A threaded ring sets the bearing preload on the output plate of a swivel drive, and this screw stops it from working loose. The ring surrounds the plate with an opening of 25.1 mm radius, cut by notches of 3 mm radius that reach out to 26 mm. The plate has an M2.5 hole 22.8 mm from the axis, with 5.2 mm of thread under a round seat 6 mm across and 2.3 mm deep. The ring's face lies 0.5 mm below the plate's. Tools are bolted flat onto the plate, so nothing may stand above it. A fitter takes the screw out with a hand tool to reset the preload. It sits in the open on the front of the unit; 2,000 a year.

The head does the locking, so its diameter comes first. A standard 4.5 mm head would reach 22.8 + 2.25 = 25.05 mm and miss the ring altogether. At 5.7 mm it reaches 25.65 mm, which is 0.55 mm into the notch with 0.35 mm to spare.

The head is 2.2 mm high in a 2.3 mm seat, so it stays 0.1 mm under the plate's face. A slot 1 mm wide and 0.9 mm deep takes a plain screwdriver.

The shank is 4.5 mm long. A 1.9 mm neck under the head, 1.1 mm long, lets the head sit down fully without running onto the end of the thread.

This head is not standard for M2.5, so the screw is turned from bar. Stainless 303 cuts cleanly and needs no plating on an exposed face.

CAD program (CadQuery, mm):

```python
"""Lock screw."""

import cadquery as cq

EDGE = 0.3  # broken edges and lead-ins
LOCK_HEAD_D, LOCK_HEAD_H, LOCK_L, LOCK_SLOT_W, LOCK_SLOT_DEPTH = 5.7, 2.2, 4.5, 1, 0.9
LOCK_NECK_D, LOCK_NECK_W = 1.9, 1.1  # thread relief
LOCK_OUTSIDE = [
    (2.5 / 2, -LOCK_L),
    (2.5 / 2, -LOCK_NECK_W),
    (LOCK_NECK_D / 2, -LOCK_NECK_W),
    (LOCK_NECK_D / 2, 0),
    (LOCK_HEAD_D / 2, 0),
    (LOCK_HEAD_D / 2, LOCK_HEAD_H),
]

screw = (
    cq.Workplane("XZ")
    .polyline([(0, -LOCK_L)] + LOCK_OUTSIDE + [(0, LOCK_HEAD_H)])
    .close()
    .revolve(360, (0, 0, 0), (0, 1, 0))
    .faces("<Z or >Z")
    .edges()
    .chamfer(EDGE)
)

slot = cq.Workplane("XY", origin=(0, 0, LOCK_HEAD_H)).box(
    LOCK_SLOT_W, 2 * LOCK_HEAD_D, 2 * LOCK_SLOT_DEPTH
)

result = screw.cut(slot)
```
